A resin tank at 2.5 bar needs a lid that also carries its stirrer drive. The tank's flange is 366 mm across with a 294 mm bore, six M10 threads on a 336 mm circle, and an O-ring whose groove ends at 318 mm. Through the centre passes a 20 mm shaft. Its pressure seal, 20 × 35 × 6 mm, sits in the lid; above it a 35 mm centring ring enters 2.5 mm deep and lines up the drive. The drive weighs about 8 kg, turns with up to 20 N m, and stands on a 78 mm square foot with M5 screws at the corners of a 60 mm square. An air inlet and a safety valve, both G1/4, must open into the tank. Polyol and cleaning wet the lid. 150 a year.

The drive wants a flat seat, so the lid is a plain disc, laser-cut from 10 mm stainless plate to the flange's 366 mm.

Pressure pushes it up with 0.25 × π × 159², about 20 kN, or 3.3 kN a screw. Held at the screws, a whole disc of this thickness sees about 87 MPa in the middle, and the edge of a central bore doubles that. Some 175 MPa against a yield near 210 leaves little in hand, so the lid must be pressure-tested.

The seat is bored 35 mm across and 8.5 mm deep, the seal's 6 plus the ring's 2.5. A 26 mm hole goes on through and leaves a 1.5 mm ledge under the seal. One bore thus centres seal and drive together.

The four M5 holes stop 2 mm short of the inside, with flat bottoms, so they cannot leak. Both G1/4 threads go through, inside the flange's bore and outside the drive's foot.

CAD program (FreeCAD, mm):

```python
"""Lid A."""

import math
import FreeCAD as App
import Part
from FreeCAD import Vector

UP = Vector(0, 0, 1)
DOWN = Vector(0, 0, -1)
CLEARANCE = {3: 3.4, 4: 4.5, 5: 5.5, 6: 6.6, 8: 9, 10: 11}
EDGE_BREAK = 0.3  # on the cut edges that a hand meets; dressed with a flap wheel
G4 = (13.16, 1.337)


def grid(xs, ys, zs):
    return [Vector(x, y, z) for x in xs for y in ys for z in zs]


def both(v, middle=0):
    return (middle - v, middle + v)


def polar(r, angle, z=0):
    return Vector(r * math.cos(math.radians(angle)), r * math.sin(math.radians(angle)), z)


def circle(d, count, z=0, first=45):
    return [polar(d / 2, first + 360 * k / count, z) for k in range(count)]


LID_D, LID_T, LID_BOLTS = 366, 10, circle(336, 6, first=0)
AIR_PORT = polar(136, 148)
SPARE_PORT = polar(114, 23)
STIRRER_ANGLE = 51
PEDESTAL_BOLTS = grid(both(30), both(30), [0])
STIRRER_SEAL, PEDESTAL_SPIGOT = (20, 35, 6), 2.5  # the seal, and how deep the drive's centring ring enters the seat above it; PEDESTAL is the drive's foot


def drilled(shape, d, depth, points=(Vector(0, 0, 0),)):
    """Holes into the face that looks up."""
    return shape.cut([Part.makeCylinder(d / 2, depth, p, DOWN) for p in points])


def make_lid_a():
    plate = Part.makeCylinder(LID_D / 2, LID_T, Vector(0, 0, -LID_T))
    rims = [e for e in plate.Edges if isinstance(e.Curve, Part.Circle)]
    plate = plate.makeChamfer(EDGE_BREAK, rims)
    plate = drilled(plate, CLEARANCE[10], LID_T, LID_BOLTS)
    plate = drilled(plate, G4[0], LID_T, [AIR_PORT, SPARE_PORT])
    plate = drilled(plate, 26, LID_T)
    plate = drilled(plate, STIRRER_SEAL[1], STIRRER_SEAL[2] + PEDESTAL_SPIGOT)  # seat of the pressure seal
    turn = App.Rotation(UP, STIRRER_ANGLE)
    bolts = [turn.multVec(p) for p in PEDESTAL_BOLTS]
    plate = drilled(plate, 5, 6.5, bolts)
    plate = drilled(plate, 4.2, 8, bolts)  # flat-bottomed, so that the lid stays tight
    return plate


result = make_lid_a()
Part.show(result)
```
